Each side of a robot's forearm fork is closed by a stiff cast cover, and the joint between them has to keep out dust and splashes. Both faces are milled, 4 mm wide, and stand 0.8 mm apart when the screws are tight. Taking the wrist axis as origin, with x forward and z up, the outline is an R43 nose about (0, 0), widening to z = ±49 at x = −83, level back to x = −202, then narrowing from R30 bends to R8 corners about (−231, ±31), with the rear end at x = −239. M4 screws pass at (−224, ±38), (−83, ±43) and (17, ±34.5), where the seat widens round them. With two per robot, 600 are used each year.

The faces are stiff and flat, so a solid rubber sheet can be pressed evenly between screws up to 141 mm apart. NBR resists the grease and oil found round a robot. A sheet of 1 mm squeezed to 0.8 mm is compressed by a fifth.

Laser cutting needs no tool and follows the narrow outline. The outer edge is cut 0.3 mm inside the seat, which leaves a band 3.7 mm wide. Rubber keeps its volume, so at 0.8 mm the band spreads to 3.7 / 0.8 = 4.6 mm, nearly 0.5 mm to each side on average. The faces grip the rubber, so its edge bulges half as far again in the middle, to 0.7 mm, and a line of rubber stands up to 0.4 mm out of the joint. This does the seal no harm; to hide it, the edge would have to be cut 0.7 mm inside the seat. Round each screw the inner edge bulges to a radius of 4.5 mm. The holes are 4.2 mm, close to the M4 screws, so 2.4 mm of rubber remains between hole and inside, and the screws hold the thin ring in place during fitting.

The part in build123d (millimetres):

```python
"""Fork gasket. It is drawn lying flat: x is forward from the wrist axis, y is the robot's z, and the thickness is along z."""

import math
from build123d import *

GASKET = 1
NECK_HIGH = 49
FORK_FULL = -205
FORK_TAPER = -83
FORK_R = 43
FORK_COVER_BACK = -239
FORK_COVER_HIGH = 39
FORK_RIM = 4
FORK_SCREWS = [(x, s * z) for x, z in ((-224, 38), (-83, 43), (17, 34.5)) for s in (1, -1)]


def wrapped(circles, grow=0):
    """The face inside a band laid anticlockwise round circles (x, y, r); a negative r is a hollow."""
    circles = [(Vector(x, y), r + grow) for x, y, r in circles]
    runs = []
    for (a, ra), (b, rb) in zip(circles, circles[1:] + circles[:1]):
        normal = (b - a).normalized().rotate(Axis.Z, -math.degrees(math.acos((ra - rb) / (b - a).length)))
        runs.append((a + normal * ra, b + normal * rb))
    edges = []
    for before, run in zip(runs[-1:] + runs, runs):
        if (run[0] - before[1]).length > 1e-6:
            edges.append(Edge.make_tangent_arc(before[1], before[1] - before[0], run[0]))
        edges.append(Edge.make_line(*run))
    return Face(Wire(edges))


def fork_outline(grow=0):
    """The round-nosed outline of a cover and its seat."""
    back, tip = FORK_COVER_BACK + 8, FORK_COVER_HIGH - 8
    top = [(FORK_TAPER, NECK_HIGH - 30, 30), (FORK_FULL + 3, NECK_HIGH - 30, 30), (back, tip, 8)]
    return wrapped([(0, 0, FORK_R), *top, *[(x, -z, r) for x, z, r in top[::-1]]], grow)


def fork_opening(inset=FORK_RIM):
    with BuildSketch() as opening:
        add(fork_outline(-inset))
        with Locations(*FORK_SCREWS):
            Circle(inset + 0.5, mode=Mode.SUBTRACT)
    return opening.face()


with BuildPart() as gasket:
    with BuildSketch():
        add(fork_outline(-0.3))
        add(fork_opening(), mode=Mode.SUBTRACT)
        with Locations(*FORK_SCREWS):
            Circle(2.1, mode=Mode.SUBTRACT)
    extrude(amount=GASKET)

result = gasket.part
```
